Background: a warehouse robot charges without contact from a dock. Its receiver coil stands upright behind the nose, and this bracket holds it. Datum: the floor midway between the drive wheels; x forward, z up.

Requirements:
- Carry the coil: 150 wide, 90 high, 24 thick, 0.7 kg. Its back lies at x = 356, with its centre at y = 0, z = 245.
- The coil's back has four M4 threads, 90 apart across and 50 apart in height. Its cable leaves the middle of the back through a 16 mm neck, 14 long.
- The coil's height must be adjustable by ±3 mm, to suit docks.
- Stand on the chassis plate, top face z = 133, front edge x = 360, with tapped M5 holes at x = 334, y = ±40.
- Keep ahead of x = 305, where the charger stands.
- Withstand 5 g when the robot crosses floor joints.
- 100 a year, indoors.

An L of 3 mm S235, laser-cut and bent once, needs no tooling and puts the coil's back where it belongs.

The foot runs from x = 324 to 356 and takes the two M5 screws from above. The leg is 120 wide, which leaves 15 mm outside the screw centres, and rises to z = 282.

Four upright slots, 12 x 4.5, take the coil's M4 screws. A 4 mm screw can move ±4 in them, a little more than the ±3 asked. The adjustment is in the leg, not the foot, so the coil keeps its distance from the nose.

A window of 60 x 50 between the slots lets the cable's neck through at every height and leaves room to turn the cable aside.

At 5 g the coil pulls with 34 N, about 112 mm over the foot. That is 3.8 N m on a section of 180 mm³, or 21 MPa.

CAD program (CadQuery, mm):

```python
"""Coil bracket. Its slots set the coil's height to the dock's."""

import cadquery as cq

CLEAR = {3: 3.4, 4: 4.5, 5: 5.5, 6: 6.6, 8: 9, 10: 11}  # clearance holes, ISO 273 medium
SHEET, BEND_R = 3, 3
PLATE_Z, PLATE_T = 128, 5
PLATE_TOP = PLATE_Z + PLATE_T
COIL_X = 356
COIL_Z = 245
COIL_SCREWS = (90, 50)
COIL_SLOT = 12
COIL_BRACKET_W, COIL_BRACKET_FOOT, COIL_BOLTS = 120, 324, [(334, -40), (334, 40)]

COIL_PLACE = cq.Plane.named("YZ", origin=(COIL_X, 0, COIL_Z))  # sketched as (y, z)

leg, foot = COIL_X - SHEET, PLATE_TOP + SHEET  # inner faces of the bend
top = COIL_Z + COIL_SCREWS[1] / 2 + COIL_SLOT

bracket = (
    cq.Workplane("XZ")
    .polyline([
        (COIL_BRACKET_FOOT, PLATE_TOP),
        (COIL_X, PLATE_TOP),
        (COIL_X, top),
        (leg, top),
        (leg, foot),
        (COIL_BRACKET_FOOT, foot),
    ])
    .close()
    .extrude(COIL_BRACKET_W / 2, both=True)
    .edges(cq.selectors.NearestToPointSelector((leg, 0, foot)))
    .fillet(BEND_R)
    .edges(cq.selectors.NearestToPointSelector((COIL_X, 0, PLATE_TOP)))
    .fillet(BEND_R + SHEET)
)

slots = (
    cq.Workplane(COIL_PLACE)
    .rarray(*COIL_SCREWS, 2, 2)
    .slot2D(COIL_SLOT, CLEAR[4], 90)
    .extrude(-SHEET)
)
window = (
    cq.Workplane(COIL_PLACE)
    .rect(60, COIL_SCREWS[1])
    .extrude(-SHEET)
    .edges("|X")
    .fillet(10)
)
bolts = (
    cq.Workplane("XY")
    .pushPoints(COIL_BOLTS)
    .circle(CLEAR[5] / 2)
    .extrude(PLATE_TOP + SHEET)
)

result = bracket.cut(slots).cut(window).cut(bolts)
```
